Inside a track tensioner, an M20 screw pushes a heavy spring through the part you are to design. Zero is the plane of the screw's tip; the spring lies ahead of it.

The spring is 39 mm outside, 21 mm inside, and starts at +10 mm. It gives 4.5 kN as fitted and 6.6 kN after 20 mm more stroke. The surrounding square tube is 44 mm inside.

An M8 socket screw along the axis keeps the pack compressed before assembly. Its head, 13 mm across and 8 mm high, faces the M20 screw; the underside of the head is at +32 at rest and comes 20 mm nearer during the stroke. It must not touch the M20 screw.

A 20 mm tube with a 12 mm bore, fixed at the spring's far end, begins at +68. Your part must meet it after exactly that 20 mm stroke. Grease and some mud get in. Quantity: 240 yearly.

Four things meet on one axis here, so it is a turned part, in C45 because the screw's tip presses on a narrow ring.

A 42 mm flange, 14 mm thick, carries the spring and clears the square tube by 1 mm a side. A 20 mm pilot, 38 mm long, centres the spring with 0.5 mm all round. It ends at +48, so it meets the stop tube after 20 mm.

The rear face has a cup 21 mm wide and 4 mm deep, which keeps the M20 screw central. The screw bears on the land round a 13.5 mm bore. With a tip of about 17 mm that is some 80 mm², or 80 MPa at 6.6 kN.

The M8 head slides in this bore, which is 36 mm deep from the rear face. At full stroke the head stops 4 mm short of the M20 screw. Beyond it a 9 mm hole passes the shank and leaves a 16 mm long shoulder to hold the preload.

CAD program (OpenSCAD, mm):

```openscad
// Spring seat. The tension screw (M20) pushes in its cup; the tie screw's head (M8) slides in its bore.
// Z = 0 is the rear face, 4 mm behind the tension screw's tip, and Z points toward the spring.
// SLIDER_X, TENSION_TIP and TIE_X are places along the vehicle, where the tip lies at 168.

$fn = 96;
eps = 0.01;

CLEAR = [[3, 3.4], [4, 4.5], [5, 5.5], [6, 6.6], [8, 9], [10, 11], [12, 13.5], [16, 17.5]];
LEAD_IN = 0.8;
SLIDER_X = [162, 390];
TENSION_THREAD = 20;
TENSION_TIP = 168;
FORK_PLATE_T = 10;
SEAT_D = 42;
SEAT_T = 14;
SEAT_CUP = 4;
SEAT_PILOT_D = 20;
SEAT_PILOT_L = 38;
SEAT_BORE = 13.5;  // the tension screw's chamfered end bears on the land round the bore
TIE = 8;           // the M8 screw that keeps the spring compressed before assembly
TIE_L = 200;
TIE_X = SLIDER_X[1] + FORK_PLATE_T - TIE_L;

SEAT_OUTSIDE = [
    [SEAT_PILOT_D / 2 - 2, SEAT_T + SEAT_PILOT_L],
    [SEAT_PILOT_D / 2, SEAT_T + SEAT_PILOT_L - 2],
    [SEAT_PILOT_D / 2, SEAT_T],
    [SEAT_D / 2 - LEAD_IN, SEAT_T],
    [SEAT_D / 2, SEAT_T - LEAD_IN],
    [SEAT_D / 2, LEAD_IN],
    [SEAT_D / 2 - LEAD_IN, 0]
];
SEAT_CUP_D = TENSION_THREAD + 1;
SEAT_LIP = TIE_X - TENSION_TIP + SEAT_CUP;

module bore(d, depth) {
    translate([0, 0, -eps])
        cylinder(d = d, h = depth + eps);
}

module seat() {
    difference() {
        rotate_extrude()
            polygon(concat([[0, SEAT_T + SEAT_PILOT_L]], SEAT_OUTSIDE, [[0, 0]]));
        bore(SEAT_CUP_D, SEAT_CUP);
        bore(SEAT_BORE, SEAT_LIP);
        bore(lookup(TIE, CLEAR), SEAT_T + SEAT_PILOT_L + eps);
    }
}

seat();
```
